Two cross members join the deck of a small tracked machine to the posts of its running frame. Each fits between the deck's side beams, whose inner faces are 510 mm apart, and fills the 50 mm of height between the deck sheet and the post tops. From the middle of the span, a vertical M10 bolt passes 130 mm to each side, down into a post. About 200 kg stands on the deck; over a ridge two diagonal posts carry it, and jolts double that to 2 kN at a bolt. It lives outdoors, and 240 a year are needed.

Square tube 50 x 50 x 2 in S235 fills the given height and needs only sawing to 510 mm and drilling in a jig. The square ends butt against the beams for welding.

Even with 2 kN at both bolts at once, 125 mm from the ends, the bending moment is 250 N m. The weakest section is at a bolt, where the holes take 16 mm out of the top and bottom walls. It keeps 4.2 cm³, so the stress is 60 MPa.

The holes are 16 mm rather than 11 because a welded-in sleeve of that size surrounds each bolt. Without it, tightening an M10 bolt would squeeze the 2 mm walls together.

The model, in FreeCAD:

```python
"""Deck joist. The origin is the middle of one sawn end; Z runs along the tube, and Y points up when it is fitted."""

import FreeCAD as App
import Part
from FreeCAD import Vector

RIGHT = Vector(0, -1, 0)
SIDES = (1, -1)  # left, right
CRUSH_SLEEVE = {10: (16, 2), 12: (20, 3)}  # tube and wall by bolt, welded into the hollow sections that a bolt passes
SLEEVE_HOLE = {bolt: d for bolt, (d, _) in CRUSH_SLEEVE.items()}
RAIL_Y = 130
BEAM, JOIST, JACK_Y = (50, 50, 3), (50, 50, 2), 280


def rounded_bar(width, height, length, radius):
    """A solid bar along Z, centred on the axis, with its long edges rounded."""
    bar = Part.makeBox(width, height, length, Vector(-width / 2, -height / 2, 0))
    long_edges = [e for e in bar.Edges if abs(e.CenterOfMass.z - length / 2) < 1e-3]
    return bar.makeFillet(radius, long_edges)


def box_tube(size, length, holes=()):
    """A length of rectangular tube along Z, with holes along Y as (diameter, heights)."""
    width, height, wall = size
    part = rounded_bar(width, height, length, 2 * wall)
    part = part.cut(rounded_bar(width - 2 * wall, height - 2 * wall, length, wall))
    for d, heights in holes:
        for z in heights:
            part = part.cut(Part.makeCylinder(d / 2, height, Vector(0, height / 2, z), RIGHT))
    return part


half = JACK_Y - BEAM[0] / 2

result = box_tube(JOIST, 2 * half, [(SLEEVE_HOLE[10], [half + s * RAIL_Y for s in SIDES])])
Part.show(result)
```
